In each reel of a finger-tracking glove, one piece must anchor the return spring, carry the reel's cover and be clamped to the rotary sensor. Heights are from the sensor's mounting face. The sensor has an M7 x 0.75 bush 6.5 mm long, a thin nut 10 across flats and 2 thick, and a lug 2 high reaching from radius 7.2 to 8.5. Its holder's lip enters 2 mm deep between radii 8.45 and 9.65. The spring strip, 3 by 0.15, lies at heights 8 to 11 and ends in a hook of 0.6 inside radius. Coiled to a radius of 9.2 it has one turn of preload; it needs two, within 0.5 N mm at 0.81 N mm a radian. A spool turns round the spring, hollow to radius 11.2 from height 7.2 to 11.6. The knot of its string, 1.9 thick, goes round behind it at radius 12.8 and reaches back to height 6.1. The cover snaps on at radius 15.25 and must be settable by hand in 20° steps.

The second turn of preload can come from the bush's own thread. A hexagonal pocket, 10.3 across flats, holds the nut captive. The sensor is backed off one turn, the spring is hooked in, and tightening winds it. For this the lug must run round freely, so the back has a ring groove 2.4 mm deep, which also takes the holder's lip.

The spring's cup has a 1.6 wall between radii 9.2 and 10.8, which leaves the spool 0.4. Six slots in it put the hook within 30° of where it should be, or 0.42 N mm. Each has a nose of 0.6 radius, so the hook lies on a curve and not on an edge.

It is printed in PLA, back down. The dish rises to its rim at 45°, needs no support, and gives the cover's barbs a slope to pull on. Eighteen notches in the rim make the 20° steps. The bush hole is drilled to 7.1 after printing, because it centres the cup and the cover round the spool.

CAD program (CadQuery, mm):

```python
"""Tensioner."""

import math

import cadquery as cq

LEAD_IN = 0.4
SLIT_BEHIND_HOLE = 100  # angle from the shaft's slit to the string hole, with the fingers half curled
POT_D = 16.9
NUT_AF = 10
DISH_BACK_R, RIM_R, RIM_Z, RIM_T, RIM_W = 10.9, 30.5 / 2, 5.4, 0.8, 1
DISH_BACK_T = RIM_Z - (RIM_R - DISH_BACK_R)  # the back rises to the rim at 45 degrees, like the barbs that bear on it
CUP_R, CUP_WALL, CUP_FLOOR, CUP_TOP = 10.8, 1.6, 7.2, 10.6
TROUGH_R, TROUGH_Z, LUG_GROOVE_IN, LUG_GROOVE_DEEP = RIM_R - RIM_W, 3.6, 6.7, 2.4
NUT_SEAT, NUT_PLAY, BUSH_HOLE = 3.4, 0.3, 7.1  # the hole is drilled to size, and centres the tensioner on the bush within 0.05
SPRING_SLOTS, SPRING_SLOT = 6, 1
SPRING_T = 0.15
SPRING_BEND = 4 * SPRING_T
HOOK_AT = CUP_R - CUP_WALL + SPRING_BEND  # centre of the hook's bend, and of the round nose of the wall that it lies on
HOOK_FLAT = HOOK_AT + SPRING_BEND
RIM_CONE = 0.4  # the barbs draw the cover down on this cone of the rim, which centres it; the cover's play round the rim is only room to go oval
BARB_ANGLES = (90, 270)
PIP, PIP_D, PIP_PLAY, DETENTS = 0.3, 1.4, 0.05, 18  # two pips click round notches in the rim: 200 N mm or more against 50 from the string
PIP_AT = RIM_R - PIP + PIP_D / 2
CRADLE_T = 1.2
CRADLE_PLAY = 0.2

rim_top, cup_in, hole = RIM_Z + RIM_T, CUP_R - CUP_WALL, BUSH_HOLE / 2
tensioner = (
    cq.Workplane("XZ")
    .polyline([
        (hole, LEAD_IN), (hole + LEAD_IN, 0), (DISH_BACK_R, 0), (DISH_BACK_R, DISH_BACK_T),
        (RIM_R, RIM_Z), (RIM_R, rim_top - RIM_CONE), (RIM_R - RIM_CONE, rim_top),
        (TROUGH_R, rim_top), (TROUGH_R - rim_top + TROUGH_Z, TROUGH_Z), (CUP_R, TROUGH_Z),
        (CUP_R, CUP_TOP), (cup_in, CUP_TOP), (cup_in, CUP_FLOOR), (hole, CUP_FLOOR),
    ])
    .close()
    .revolve(360, (0, 0, 0), (0, 1, 0))
)

# pocket for the M7 x 0.75 panel nut, 10 across flats
nut = (
    cq.Workplane("XY")
    .workplane(offset=NUT_SEAT)
    .polygon(6, (NUT_AF + NUT_PLAY) / math.cos(math.pi / 6))
    .extrude(CUP_FLOOR)
)
tensioner = tensioner.cut(nut)
tensioner = (
    tensioner.edges("%LINE")
    .filter(lambda e: abs(e.Center().z - CUP_FLOOR) < 0.05)
    .chamfer(LEAD_IN)
)

# the locating lug runs round in this groove while the spring is wound; later the holder's lip bears on its outer wall
groove = (
    cq.Workplane("XY")
    .circle(POT_D / 2 + CRADLE_T + CRADLE_PLAY)
    .circle(LUG_GROOVE_IN)
    .extrude(LUG_GROOVE_DEEP)
)
tensioner = tensioner.cut(groove)

# the spring's outer end passes through one of the slots, round its nose and back on its flat
slot = (
    cq.Workplane("XY")
    .workplane(offset=CUP_FLOOR)
    .moveTo(cup_in - 1, 0)
    .lineTo(cup_in, 0)
    .threePointArc((HOOK_AT, -SPRING_BEND), (HOOK_FLAT, 0))
    .lineTo(HOOK_FLAT, CUP_R / 2)
    .lineTo(HOOK_FLAT + 1, CUP_R / 2)
    .lineTo(HOOK_FLAT + 1, -CUP_R / 2)
    .lineTo(HOOK_FLAT, -CUP_R / 2)
    .lineTo(HOOK_FLAT, -SPRING_SLOT - SPRING_BEND)
    .lineTo(cup_in - 1, -SPRING_SLOT - SPRING_BEND)
    .close()
    .extrude(CUP_TOP)
)
for i in range(SPRING_SLOTS):
    tensioner = tensioner.cut(slot.rotate((0, 0, 0), (0, 0, 1), i * 360 / SPRING_SLOTS))

# notches for the cover's pips
notches = (
    cq.Workplane("XY")
    .polarArray(PIP_AT, SLIT_BEHIND_HOLE + BARB_ANGLES[0], 360, DETENTS)
    .circle(PIP_D / 2 + PIP_PLAY)
    .extrude(rim_top)
)
tensioner = tensioner.cut(notches)

result = tensioner
```
